Where a robot's cable conduit arches over the elbow, its end needs a firm hold on the arm housing. Coordinates are from the elbow axis: x forward, y across, z up.

- Housing: flat face at y −70 mm, two M8 threads at x 168 and 188, z 112.
- Conduit holder: a flat foot held by two M5 screws, 22 mm apart along the conduit. The foot's centre is at x 193, y −54, z 61.5.
- Conduit direction: 38° below x in side view, then turned 50° towards +y, so that the mouth faces outward and clears the link arm. The conduit's centre is 32 mm from the foot.
- Allow a pull of 100 N in any direction.
- Coolant mist.
- Needed: 1,500 a year.

Two flat seats at an angle call for one bent sheet. I cut it by laser from 4 mm S235 and bend it once, which needs no tooling of its own at this volume.

The upper leg lies on the housing and takes the two M8 screws. Its lower edge is cut square to the conduit's 38° slope, so a single 50° bend along that edge sets both angles. The inside radius is 4 mm, equal to the thickness.

The tab beyond the bend is 42 mm long and 40 mm wide, enough for the holder's foot and its screws. The sheet is weakest at the M8 holes, where about 24 mm of its width is left. A 100 N pull at the conduit acts 66 mm below them: 6,600 N mm / (24 × 4² / 6) = 103 MPa, less than half the yield strength. The free corners are rounded to 5 mm so that they don't catch cables or hands. Powder coating keeps the rust off.

The part in FreeCAD (millimetres):

```python
"""Conduit hanger."""

import FreeCAD as App
import Part
from FreeCAD import Vector
from math import cos, radians, sin

X, Y, Z = Vector(1, 0, 0), Vector(0, 1, 0), Vector(0, 0, 1)
CLEARANCE = {3: 3.4, 4: 4.5, 5: 5.5, 6: 6.6, 8: 9, 10: 11, 12: 13.5, 20: 22}
BRACKET_T = 4
HOLDER_SCREWS = 22
ARM_SIDE = 70
HANGER_KNEE, HANGER_TAB, TAB_SEAT = Vector(177, -ARM_SIDE, 74), (42, 40), 22  # start of the bend; the tab's length and width; the holder's place on it
UPPER_HOLDER_TILT, HANGER_BEND = 38, 50  # the bend turns the holder's mouth outward, so that the conduit passes the link arm when the elbow folds back


def polar(radius, angle, first=X, second=Y):
    return (first * cos(radians(angle)) + second * sin(radians(angle))) * radius


HANGER_WAY = polar(1, -UPPER_HOLDER_TILT, X, Z)
HOLDER_WAY, HOLDER_FOOT = (polar(1, HANGER_BEND + angle, HANGER_WAY, Y) for angle in (0, 90))
TAB_ORIGIN = HANGER_KNEE + (Y - HOLDER_FOOT * 2) * BRACKET_T
HANGER_BOLTS = [Vector(x, -ARM_SIDE, 112) for x in (168, 188)]
UPPER_HOLDER_BOLTS = [TAB_ORIGIN + HOLDER_WAY * (TAB_SEAT + side * HOLDER_SCREWS / 2) for side in (-1, 1)]


def pierce(shape, size, spots, way, depth=10):
    """Cuts clearance holes; spots lie in the joint face, and way points to the heads."""
    return shape.cut([Part.makeCylinder(CLEARANCE[size] / 2, depth, at - way * 2, way) for at in spots])


t, (length, width), across = BRACKET_T, HANGER_TAB, Y.cross(HANGER_WAY)
low, high = (HANGER_KNEE + across * (side * width / 2) for side in (1, -1))

# Flat plate, with its three free corners rounded
corners = [(155, 124), (155, 99), (low.x, low.z), (high.x, high.z), (202, 124)]
points = [Vector(x, -ARM_SIDE - t, z) for x, z in corners]
plate = Part.Face(Part.makePolygon(points + points[:1])).extrude(Y * t)
middles = [Vector(x, -ARM_SIDE - t / 2, z) for x, z in ((155, 124), (155, 99), (202, 124))]
plate = plate.makeFillet(5, [e for e in plate.Edges if any((e.CenterOfMass - m).Length < 0.01 for m in middles)])

# Bend, swept from the plate's slanted end
end = max(plate.Faces, key=lambda f: f.CenterOfMass.dot(HANGER_WAY))
bend = end.revolve(HANGER_KNEE + Y * t, across * -1, HANGER_BEND)

# Tab for the holder
tab = Part.makeBox(length, width, t, Vector(0, -width / 2, 0))
tab = tab.makeFillet(5, [e for e in tab.Edges if e.CenterOfMass.x > length - 0.01 and abs(e.CenterOfMass.z - t / 2) < 0.01])
tab.Placement = App.Placement(TAB_ORIGIN, App.Rotation(HOLDER_WAY, across, HOLDER_FOOT, "ZXY"))

hanger = plate.multiFuse([bend, tab]).removeSplitter()
hanger = pierce(hanger, 8, HANGER_BOLTS, Y * -1)
hanger = pierce(hanger, 5, UPPER_HOLDER_BOLTS, HOLDER_FOOT)

result = hanger
Part.show(result)
```
